- Holds the tray of a hand control at a reading angle beside a patient.
- Datum: the top of a 3 mm steel foot plate and the upright pin under it. The plate reaches 36 to each side of the pin, 35 ahead and 49 behind, and its corners are rounded to 14.
- The tray is flat sheet steel, 80 wide, and ends 41 behind the pin. It rises to the rear at 20°, and its underside crosses the pin's axis 53.5 above the plate.
- The control weighs about half a kilogram, and users press on it with up to 50 N.
- No sharp corners toward the patient, who sits to one side of the tray and toward its rear. The control is read from the front. Indoors, wiped clean.
- 100 a year.

A single strip of 1.5 mm DC01, bent round three sides of the foot, supports the tray along two lines and hides the join from whoever reads the control. It is laser cut flat, its two front corners are rolled, and it is welded to plate and tray and powder-coated.

The wall is 66 mm wide outside and 60 long, which keeps it inside both the foot plate and the 80 mm tray. The corners have a 14 mm outer radius, which leaves no edge at the front.

The slope is cut into the flat blank. The sides rise from 51 mm behind the corners to 67 at the rear and pass the pin at 53.5. The front and its corners are cut level at 45 mm, at least 0.5 mm under the tray, so the tray rests only on the straight sides and an uneven roll can't rock it. The rear stays open.

The rear sets the length. The sides end 38 mm behind the pin, 3 short of the tray's edge, and stand wholly on the plate. A wall 68 long ends 46 behind the pin: its pointed top corners stick out about 5 mm past the tray, on the patient's side, and its feet overhang the plate's rounded corners by about 2 mm.

The part in CadQuery (millimetres):

```python
"""Tray stand. A wall round three sides of the foot: z runs from its front to the rear, and the tray lies on its sloping edges toward -y.

-y is up: the foot plate's top is y = 50, and the pin's axis is at x = 0, z = 22."""

from math import radians, tan
import cadquery as cq

PENDANT_SLOPE = 20
STAND_W = 66
STAND_L = 60  # the sides end under the tray and on the foot plate
STAND_H = 53.5
STAND_FRONT = 22

STAND_T, STAND_CORNER = 1.5, 14

top = lambda z: 50 - STAND_H - (z - STAND_FRONT) * tan(radians(PENDANT_SLOPE))
slope = [(top(0) + 0.5, -1), (top(0) + 0.5, STAND_CORNER + 2), (top(STAND_CORNER + 2), STAND_CORNER + 2), (top(STAND_L + 1), STAND_L + 1), (-60, STAND_L + 1), (-60, -1)]

wall = (
    cq.Workplane("XZ")
    .moveTo(-STAND_W / 2, STAND_L)
    .lineTo(-STAND_W / 2, STAND_CORNER)
    .tangentArcPoint((-STAND_W / 2 + STAND_CORNER, 0), relative=False)
    .lineTo(STAND_W / 2 - STAND_CORNER, 0)
    .tangentArcPoint((STAND_W / 2, STAND_CORNER), relative=False)
    .lineTo(STAND_W / 2, STAND_L)
    .lineTo(STAND_W / 2 - STAND_T, STAND_L)
    .lineTo(STAND_W / 2 - STAND_T, STAND_CORNER)
    .tangentArcPoint((STAND_W / 2 - STAND_CORNER, STAND_T), relative=False)
    .lineTo(-STAND_W / 2 + STAND_CORNER, STAND_T)
    .tangentArcPoint((-STAND_W / 2 + STAND_T, STAND_CORNER), relative=False)
    .lineTo(-STAND_W / 2 + STAND_T, STAND_L)
    .close()
    .extrude(50, both=True)
)

result = wall.cut(cq.Workplane("YZ").polyline(slope).close().extrude(STAND_W, both=True))
```
